The front half of a handrail robot's cover, which also hides the leg on one side. x is across the rail, heights are from the rail's centre, depths from the mid-plane where the halves meet.

- A sheet-metal carrier has its outer face at depth 20.2. The cover is held there at (−55, 75), (−55, 166) and (55, 170), and meets the rear half directly at (57, 74), at depth 17.2.
- At these four places 6 mm pilots of the rear half arrive, ending at depth 21.7. M3 screws come from behind.
- Electronics reach depth 33. An aluminium deck under the carrier, at heights 52 to 60, reaches depth 35.
- Camera at (44, 143): lens 17 mm across, its rim at depth 46.5. It must not be touched, and has a 30 mm trim ring. The camera's outer screw heads, at (58, 129) and (58, 157), are domed: 4 mm across up to depth 24.5, and 2.4 mm at their top, at depth 25.4.
- Blower behind (−20, 116): needs air. Lamp window 24 × 14 mm at (−6, 67.6).
- Button of 34 mm at height 97 and the leg's fixed round foot of 30 mm at height −48, both on the leg's side. The hanger swings beside the foot, outside the cover.
- In the leg stands an aluminium spine, 30 mm wide, from x = 62.5 outward. An M3 countersunk screw from the rail's side holds the cover to it at height −28 and depth 10.5. The drive wheel turns beside the leg at heights −24 to 24 and reaches x = 59.2.
- A cap closes the top, and its rim needs a groove. A 6 mm release lever swings in the mid-plane at the end away from the leg, and needs a slot up to height 144.
- The rail passes below height 60.
- 100 a year.

At 100 a year a mould of this size doesn't pay, so the shell is printed in PA12 powder, outside up. The wall is 2.5 mm, and 2.2 mm outside the leg's spine. Its inside lies at depth 35.5, which clears the deck by 0.5 mm and the electronics behind the flat side by 2.5 mm. Where the end rounds in, the camera's screw heads have only 0.4 mm, which a poor print can use up; such a print is filed there.

Printed halves vary by some tenths, so four tight pilots would fight each other. One socket, at (55, 170), is 6.3 mm round and locates. The farthest, at (−55, 75), is a slot that points at the first and only stops rotation. The other two are 7.1 mm and float. Behind each lies a hole for an M3 insert. Three bosses end on the carrier and clamp it.

The camera gets a blended round boss, 40 mm across. Its opening is 21 mm, so the shell can't touch the lens, with a 2 mm recess for the ring. Thirty-nine staggered slots give the blower about 12 cm² of inlet. The lamp window sits in a rebate. Below height 60 the shell is cut away over the rail. Toward the leg a short skirt runs down to 38, and only the leg goes further. Its inner face, at x = 60, clears the wheel by 0.8 mm.

The part in CadQuery (millimetres):

```python
"""Front shell."""

from math import atan2, degrees, sqrt
import cadquery as cq

HEAD_R, HEAD_END, HEAD_TOP, WALL = 38, 35, 187, 2.5  # the round ends stand HEAD_END each side of the rail
ARCH_Z, ARCH_X, SKIRT_Z, SKIRT_X = 60, 7, 38, 31
LEG_W, LEG_X, LEG_PROUD, FOOT_BLEND = 42, 60, 0.5, 4
LENS_X, LENS_Z, LENS_Y, LENS_BOSS_D = 44, 143, 46, 40
BEZEL_D, BEZEL_SUNK, LENS_D, LENS_PLAY = 30, 2, 17, 1
BUTTON_Z = 97
BUTTON_D = 34
GRILLE_X, GRILLE_Z, GRILLE_ROWS, GRILLE_ROW, GRILLE_SLOTS, GRILLE_PITCH = -22.5, 136, 7, 7.2, 6, 11
WINDOW_X, WINDOW_Z, WINDOW_W, WINDOW_H, WINDOW_T = -6, 67.6, 24, 14, 2
CAP_T = 3
CARRIER_BOSSES = ((-55, 75), (-55, 166), (55, 170))  # x, z of the shell's bosses that clamp the chassis
SHELL_BOSSES = (*CARRIER_BOSSES, (57, 74))
PILOT_SUNK = 1.5
SLOTTED_PILOT, FREE_PILOT, CLOSE_PILOT = CARRIER_BOSSES  # one pilot locates the shells, the farthest clocks them, and the others float
SOCKET_BOSS_D = 10
PILOT_SOCKET_D = 6.3
PILOT_FLOAT = 0.8
LEG_SCREW_Y, LEG_SCREW_Z = 10.5, -28
PLAY, GLUE = 0.25, 0.2  # on each side, where a printed piece takes another, or is glued round it
DECK_Z = 60
SPINE_X = LEG_X + WALL
LEVER_T = 6
LEVER_SLOT_TOP = 144
CARRIER_Y = 17.2
CARRIER_T = 3
CARRIER_OUT = CARRIER_Y + CARRIER_T
INSERT_Y = CARRIER_OUT + PILOT_SUNK + GLUE
HINGE_Z = -48
EYE_D = 30
CLEAR = {2: 2.4, 2.5: 2.9, 3: 3.4, 4: 4.5, 5: 5.5}  # clearance holes
SUNK = {3: 6.72, 4: 8.96}  # countersinks for ISO 10642
FEATHER = 0.8  # the edge in which a printed blend ends
ON_BASE = (True, True, False)


def plan(inset=0.0, z=0.0):
    """The head's oval, drawn in by inset."""
    r = HEAD_R - inset
    return cq.Workplane("XY", origin=(0, 0, z)).slot2D(2 * HEAD_END + 2 * r, 2 * r)


def leg_body(radius, width, x, top):
    """A strip of the head's round end, from the hinge up to top."""
    strip = (
        cq.Workplane("YZ", origin=(x, 0, (top + HINGE_Z) / 2))
        .slot2D(top - HINGE_Z + width, width, 90)
        .extrude(HEAD_R)
    )
    return (
        cq.Workplane("XY", origin=(HEAD_END, 0, HINGE_Z - width))
        .circle(radius)
        .extrude(HEAD_TOP - HINGE_Z)
        .intersect(strip)
    )


def grille_rows():
    return [(GRILLE_Z - row * GRILLE_ROW, GRILLE_SLOTS - row % 2) for row in range(GRILLE_ROWS)]


def front_skin():
    """The half shell toward -y, without its screw bosses."""
    collar = EYE_D / 2 + PLAY + FEATHER  # blends the leg into the hanger's foot
    skin = plan(z=SKIRT_Z).extrude(HEAD_TOP - SKIRT_Z).faces(">Z").edges().fillet(1.5)

    # lens boss, blended into the oval
    skin = skin.union(
        cq.Workplane("XZ", origin=(LENS_X, 0, LENS_Z)).circle(LENS_BOSS_D / 2).extrude(LENS_Y)
    )
    reach = LENS_BOSS_D / 2 + 1
    around_boss = cq.selectors.BoxSelector(
        (LENS_X - reach, 1 - LENS_Y, LENS_Z - reach), (LENS_X + reach, -1, LENS_Z + reach)
    )
    skin = skin.edges(around_boss).filter(lambda e: e.geomType() != "LINE").fillet(5)
    skin = skin.faces("<Y").edges().fillet(2.5)

    # arch over the rail, and the leg
    arch = (
        cq.Workplane("XZ")
        .polyline([(-80, SKIRT_Z), (SKIRT_X, SKIRT_Z), (ARCH_X, ARCH_Z), (-80, ARCH_Z)])
        .close()
        .extrude(LENS_Y, both=True)
    )
    sag = FOOT_BLEND * (1 - sqrt(0.5))
    foot = (
        cq.Workplane("XZ", origin=(LEG_X, 0, HINGE_Z))
        .moveTo(0, 0)
        .lineTo(0, collar + FOOT_BLEND)
        .threePointArc((-sag, collar + sag), (-FOOT_BLEND, collar))
        .lineTo(-FOOT_BLEND, 0)
        .close()
        .revolve(360, (0, 0), (1, 0))
    )
    skin = (
        skin.cut(arch)
        .union(leg_body(HEAD_R + LEG_PROUD, LEG_W, LEG_X, BUTTON_Z))
        .union(foot)
        .cut(cq.Workplane("XZ").rect(400, 400).extrude(-100))
    )

    # the room inside, and the groove for the cap
    skin = (
        skin.cut(plan(WALL, SKIRT_Z).extrude(HEAD_TOP))
        .cut(leg_body(HEAD_R - 1.7, EYE_D + 0.6, SPINE_X, DECK_Z))
        .cut(plan(1.4, HEAD_TOP - CAP_T - 2.2).extrude(2.4))
        .cut(
            cq.Workplane("XZ", origin=(LENS_X, 0, LENS_Z))
            .circle(LENS_BOSS_D / 2 - 3.5)
            .extrude(LENS_Y - 4)
        )
        .copyWorkplane(cq.Workplane("XZ", origin=(LENS_X, -LENS_Y, LENS_Z)))
        .cboreHole(LENS_D + 4 * LENS_PLAY, BEZEL_D + 2 * PLAY, BEZEL_SUNK, 5)
    )

    # grille: shallow flutes with staggered slots
    flutes = (
        cq.Workplane("XZ")
        .pushPoints([(GRILLE_X, z) for z, _ in grille_rows()])
        .rect(GRILLE_SLOTS * GRILLE_PITCH + 1.6, 4.8)
        .extrude(LENS_Y)
        .edges("|Y")
        .fillet(1.5)
        .cut(plan(0.7).extrude(HEAD_TOP))
    )
    slots = (
        cq.Workplane("XZ")
        .pushPoints(
            [
                (GRILLE_X + (i - (count - 1) / 2) * GRILLE_PITCH, z)
                for z, count in grille_rows()
                for i in range(count)
            ]
        )
        .rect(GRILLE_PITCH - 1.6, 3.4)
        .extrude(LENS_Y)
        .edges("|Y")
        .fillet(1)
    )
    skin = skin.cut(flutes).cut(slots)

    # lamp window: a frame behind the wall and a rebate in it
    skin = (
        skin.union(
            cq.Workplane("XZ", origin=(WINDOW_X, -(HEAD_R - WALL - 1.2), WINDOW_Z + 1))
            .box(WINDOW_W + 5, WINDOW_H + 2, 1.5, centered=ON_BASE)
        )
        .cut(
            cq.Workplane("XZ", origin=(WINDOW_X, -HEAD_R, WINDOW_Z))
            .box(WINDOW_W - 4, WINDOW_H - 4, 10)
        )
        .cut(
            cq.Workplane("XZ", origin=(WINDOW_X, -HEAD_R, WINDOW_Z - 1))
            .box(WINDOW_W + 2 * PLAY, WINDOW_H + 2 + 2 * PLAY, 2 * WINDOW_T)
        )
    )

    # openings for the button, the hanger's foot and the release lever
    button = cq.Workplane("YZ", origin=(LEG_X, 0, BUTTON_Z)).circle(BUTTON_D / 2 + 0.6).extrude(HEAD_R)
    eye = (
        cq.Workplane("YZ", origin=(LEG_X, 0, HINGE_Z))
        .circle(EYE_D / 2 + PLAY)
        .extrude(FOOT_BLEND, both=True)
    )
    screw_r, sunk_r = CLEAR[3] / 2, SUNK[3] / 2
    leg_screw = (
        cq.Workplane("XY", origin=(LEG_X, -LEG_SCREW_Y, LEG_SCREW_Z))
        .polyline(
            [
                (-WALL, 0),
                (-WALL, sunk_r),
                (0, sunk_r),
                (sunk_r - screw_r, screw_r),
                (WALL, screw_r),
                (WALL, 0),
            ]
        )
        .close()
        .revolve(360, (0, 0), (1, 0))
    )
    lever = cq.Workplane("XY", origin=(-HEAD_END - HEAD_R, 0, 0)).box(
        4 * WALL, LEVER_T + 1, LEVER_SLOT_TOP, centered=ON_BASE
    )
    return skin.cut(button).cut(eye).cut(leg_screw).cut(lever)


def shell_bosses(side, places, face, d):
    """From the front (-1) or the rear (1) wall to y = face."""
    return (
        cq.Workplane("XZ", origin=(0, face, 0))
        .pushPoints(places)
        .circle(d / 2)
        .extrude(-side * 2 * HEAD_R)
        .intersect(plan(1).extrude(HEAD_TOP))
    )


def pilot_slot():
    """In x and z. It points at the close pilot, so that the distance between the two is free"""
    toward = cq.Vector(*CLOSE_PILOT) - cq.Vector(*SLOTTED_PILOT)
    return (
        cq.Workplane("XZ", origin=(0, -CARRIER_Y, 0))
        .pushPoints([SLOTTED_PILOT])
        .slot2D(PILOT_FLOAT + PILOT_SOCKET_D, PILOT_SOCKET_D, degrees(atan2(toward.y, toward.x)))
    )


part = front_skin()

# three bosses bear on the carrier and the fourth on the rear shell; all take the rear shell's pilots, with M3 heat-set inserts behind them
part = part.union(shell_bosses(-1, CARRIER_BOSSES, -CARRIER_OUT, SOCKET_BOSS_D))
part = part.union(shell_bosses(-1, SHELL_BOSSES[len(CARRIER_BOSSES):], -CARRIER_Y, SOCKET_BOSS_D))
carrier_plane = cq.Plane(origin=(0, -CARRIER_Y, 0), xDir=(1, 0, 0), normal=(0, -1, 0))
part = (
    part.cut(pilot_slot().extrude(INSERT_Y - CARRIER_Y))
    .cut(
        cq.Workplane(carrier_plane)
        .pushPoints([CLOSE_PILOT])
        .circle(PILOT_SOCKET_D / 2)
        .extrude(INSERT_Y - CARRIER_Y)
    )
    .cut(
        cq.Workplane(carrier_plane)
        .pushPoints([FREE_PILOT, *SHELL_BOSSES[len(CARRIER_BOSSES):]])
        .circle((PILOT_SOCKET_D + PILOT_FLOAT) / 2)
        .extrude(INSERT_Y - CARRIER_Y)
    )
    .cut(
        cq.Workplane(carrier_plane)
        .pushPoints(SHELL_BOSSES)
        .circle(2)
        .extrude(INSERT_Y - CARRIER_Y + 5.6)
    )
)

# lips that reach behind the rear shell's wall
rear_wall = (
    cq.Workplane("XY")
    .box(200, 6, HEAD_TOP, centered=(True, False, False))
    .cut(plan(WALL + 0.25).extrude(HEAD_TOP))
)
lips = (
    cq.Workplane("XY", origin=(0, 0, LEVER_SLOT_TOP + 4))
    .box(200, 6, 30, centered=ON_BASE)
    .intersect(plan(WALL - 0.5).extrude(HEAD_TOP))
    .cut(rear_wall)
    .cut(plan(WALL + 1.6).extrude(HEAD_TOP))
)

result = part.union(lips)
```
